On each side of a four-wheeled robot, an 08B roller chain runs level between two equal sprockets 578 mm apart, at up to 0.3 m/s and in both directions. Its upper run needs a guide that keeps it from whipping upward when it goes slack; the load is then little more than the chain's own weight, 0.7 kg per metre. When the drive turns the other way this run is tight, and pulls with up to 2250 N at rated torque. One sprocket's axle slides 5.5 mm outward to tighten the chain. The guide hangs on the inside of a steel wall from two M6 bolts, 36 mm apart on a level line. From that line the upper edges of the chain's plates lie 101.5 mm down. From the wall the plates reach from 9.3 to 23.1 mm. The guide must follow the chain downward by several millimetres as it wears. It works among grease and dust, without upkeep, and we need 80 a year.

Acetal slides on steel plates without added grease, and at 80 a year milling it from plate avoids a mould.

The block is 24 mm thick and lies flat on the wall, so its foot covers the chain out to 23.1 mm with 0.9 mm over. It is 64 mm wide, which takes both bolts with material beside them, and about 120 mm high, to reach from the bolts down to the chain.

The foot is not flat. It is rounded to a 60 mm radius in the middle and rises toward both ends, so links meet a slope whichever way the chain runs. As first set, its lowest point is 1.5 mm above the plates, and a tight chain runs free.

The bolts pass through two upright slots, 7 mm wide with 10 mm between end centres. They sit near the slots' lower ends, so the shoe can drop 9 mm and rise 1 mm. But only a slack chain hangs lower with wear; a tight one stays straight between its sprockets. At the full drop the foot would bend it down by 7.5 mm and bear about a twentieth of its pull, over 100 N at rated torque, which would soon wear the acetal. So the shoe misses the several millimetres asked for: lower it by 1 mm at most, and take up the rest of the wear at the sliding axle.

The model, in CadQuery:

```python
"""Chain shoe."""

import math
import cadquery as cq

CHAIN_PITCH = 12.7
AXLE_TEETH = 23
WHEEL_R = 180
SHOE_BOLTS = (-18, 18)
SHOE_BOLT_Z = 334
SHOE_T = 24
SHOE_WIDTH = 64


def pitch_r(teeth):
    return CHAIN_PITCH / 2 / math.sin(math.pi / teeth)


low, w = WHEEL_R + pitch_r(AXLE_TEETH) + 6 - SHOE_BOLT_Z, SHOE_WIDTH / 2

shoe = (
    cq.Workplane("XY")
    .polyline([(-w, 20), (-w, low + 8), (0, low - 0.9), (w, low + 8), (w, 20)])
    .close()
    .extrude(SHOE_T)
)
shoe = shoe.edges("|Z and (not <Y) and (not >Y)").fillet(4)
shoe = shoe.edges("|Z and <Y").fillet(60)
shoe = shoe.edges("|Z and >Y").fillet(8)

slots = (
    cq.Workplane("XY")
    .pushPoints([(u, 4) for u in SHOE_BOLTS])
    .slot2D(10 + 7, 7, 90)
    .extrude(SHOE_T)
)

result = shoe.cut(slots)
```
